Job: carry one driven wheel of a robotic mower and bring it the gearmotor's torque, without leaving the wheel's load to the gearbox.

All distances run outward from the gearbox face. The motor's shaft is 8 mm, 22 mm long, with a flat 3 mm off centre from 6 mm to its end; a 25 mm spigot round it stands 2.5 mm high. A 6901 bearing (12 × 24 × 6, inner ring 15.8 mm outside) sits from 28 to 34 mm, stopped on its outer side. A lip seal runs on 12 mm from 34.5 to 41.5 mm. The plastic wheel hub lies from 43.5 to 61 mm, with a 12 mm hole that has two flats 9 mm apart. An M8 lock nut, 9.2 mm high, and a 1.6 mm washer hold it.

Torque is 4.3 N·m, 7 at peak. The tyre pushes at 50 mm with 28 N, and 150 N on a kerb. The outer end is wet. 40,000 a year.

Torque comes in at one end and leaves at the other, with a bearing and a seal between. That is a stepped, round piece, so it is turned, and only the flats are milled. Stainless 303 cuts freely and stands the wet outside the seal.

The inner end is an 18 mm socket, bored 8 mm and 18.6 mm deep from 4 mm off the gearbox face. Two M5 set screws, at 10 and 18 mm, both bear on the motor's flat. The 5 mm wall gives them six turns of thread. Their flat tips are 3.5 mm across. At 7 N·m each tip sees up to 7,000 / (2 × 1.75) = 2,000 N, so this is the joint to test.

The socket tapers to a 14.6 mm shoulder, which touches only the bearing's inner ring.

From there the shaft is 12 mm. On a kerb, 150 N at 19 mm from the bearing's middle bends it with 2,850 / 170 = 17 MPa. One bearing can't take that moment alone: the motor's shaft steadies the inner end, so the gearbox still sees about 2,850 / 31 = 92 N on a kerb, and 17 N on the lawn. Its rated side load must cover that. Two flats, 9 mm apart, turn the wheel, and their inner ends stop the hub. An M8 thread with a relief groove follows.

CAD program (CadQuery, mm):

```python
"""Wheel shaft. z runs outward along the axle from the middle of the mower; the gearbox face lies at z = MOUNT."""

import cadquery as cq

MOUNT = 119
GEAR_SHAFT = 8
BEARING_AT = 147
HUB_AT = 162.5
NUT_AT = 180
SHAFT_END = 191.5
SHAFT_D, SHAFT_FLATS, SOCKET_OD, SHAFT_SCREW, SHAFT_SCREWS_AT = 12, 9, 18, 5, (129, 137)

SHAFT_FOOT, SHAFT_BORE, SHAFT_RELIEF = MOUNT + 4, 18.6, (6.2, 2)

r, bore_r, floor = SOCKET_OD / 2, GEAR_SHAFT / 2, SHAFT_FOOT + SHAFT_BORE

# Half a section (radius, height), to be revolved about z.
section = [
    (0, floor + 2.9),
    (bore_r - 0.1, floor + 0.6),
    (bore_r, floor),
    (bore_r, SHAFT_FOOT + 0.4),
    (bore_r + 0.4, SHAFT_FOOT),
    (r - 0.4, SHAFT_FOOT),
    (r, SHAFT_FOOT + 0.4),
    (r, BEARING_AT - 2.7),
    (7.3, BEARING_AT - 1),
    (7.3, BEARING_AT),
    (SHAFT_D / 2, BEARING_AT),
    (SHAFT_D / 2, NUT_AT - 1.2),
    (SHAFT_D / 2 - 0.6, NUT_AT),
    (4, NUT_AT),
    (4, SHAFT_END - 0.8),
    (3.2, SHAFT_END),
    (0, SHAFT_END),
]
shaft = cq.Workplane("XZ").polyline(section).close().revolve(360, (0, 0, 0), (0, 1, 0))

relief = (
    cq.Workplane("XY", origin=(0, 0, NUT_AT))
    .circle(SHAFT_D / 2)
    .circle(SHAFT_RELIEF[0] / 2)
    .extrude(SHAFT_RELIEF[1])
)
flats = (
    cq.Workplane("XY", origin=(0, 0, HUB_AT))
    .rarray(SHAFT_FLATS + 4, 1, 2, 1)
    .rect(4, 14)
    .extrude(NUT_AT - HUB_AT)
)
screws = (
    cq.Workplane("YZ", origin=(1, 0, 0))
    .pushPoints([(0, z) for z in SHAFT_SCREWS_AT])
    .circle(SHAFT_SCREW / 2)
    .extrude(SOCKET_OD - 1)
)

result = shaft.cut(relief).cut(flats).cut(screws)
```
